Where the rod of a small air cylinder leaves its housing, this seal keeps the air in.

- Rod: 5.96 mm, ground stainless steel, sliding at up to 500 mm/s.
- Groove: 9 mm across and 2.4 mm wide, closed on both sides, in a 6 mm bore. The seal is folded to get in.
- Pressure comes from one side only, 0.07 to 1.0 MPa.
- At 0.07 MPa the air has just 5.9 N to move the piston, so drag must stay low.
- Greased once, for life; -10 to 60 °C.
- 60,000 a year.

With pressure from one side and little force to spare, a U-section suits: its lips touch lightly at 0.07 MPa, and the air presses them harder as it rises. An O-ring would need its full squeeze at all times.

NBR takes the grease and the temperatures, and is soft enough to fold into a closed groove. The ring is 2.1 mm long, which leaves 0.3 mm in the groove. Its 1.2 mm heel stands 0.03 mm clear of the nominal 6 and 9 mm faces, so it adds no drag. From there both lips flare by 0.17 mm beyond those faces. They are 0.5 mm thick at the tip, with a V about 0.6 mm deep between them, rounded at its root against tearing.

It is compression moulded. The mould parts at the end face of the lips, and a ridge on the core forms the V.

CAD program (FreeCAD, mm):

```python
"""Rod seal. U-ring with its heel at z = 0 and its lips toward the pressure."""

import math
import FreeCAD as App
import Part
from FreeCAD import Vector

ROD = 6
BREAK = 0.2
GLAND_D = 9
CUP_L, CUP_HEEL, CUP_PLAY, CUP_FLARE, CUP_LIP, CUP_NOTCH = 2.1, 1.2, 0.03, 0.17, 0.5, 0.8

inner, outer = ROD / 2, GLAND_D / 2
middle = (inner + outer) / 2

# Rounded root of the notch, tangent to both lips
half_angle = math.atan2(middle - (inner - CUP_FLARE + CUP_LIP), CUP_NOTCH)
center_z = CUP_NOTCH - CUP_L - BREAK / math.sin(half_angle)
dx, dz = BREAK * math.cos(half_angle), BREAK * math.sin(half_angle)
root_inner = Vector(middle - dx, 0, center_z + dz)
root_top = Vector(middle, 0, center_z + BREAK)
root_outer = Vector(middle + dx, 0, center_z + dz)

outline = Part.makePolygon([
    root_outer,
    Vector(outer + CUP_FLARE - CUP_LIP, 0, -CUP_L),
    Vector(outer + CUP_FLARE, 0, -CUP_L),
    Vector(outer - CUP_PLAY, 0, -CUP_HEEL),
    Vector(outer - CUP_PLAY, 0, 0),
    Vector(inner + CUP_PLAY, 0, 0),
    Vector(inner + CUP_PLAY, 0, -CUP_HEEL),
    Vector(inner - CUP_FLARE, 0, -CUP_L),
    Vector(inner - CUP_FLARE + CUP_LIP, 0, -CUP_L),
    root_inner,
])
root = Part.Arc(root_inner, root_top, root_outer).toShape()
section = Part.Face(Part.Wire(outline.Edges + [root]))
seal = section.revolve(Vector(0, 0, 0), Vector(0, 0, 1), 360)

result = seal
Part.show(result)
```
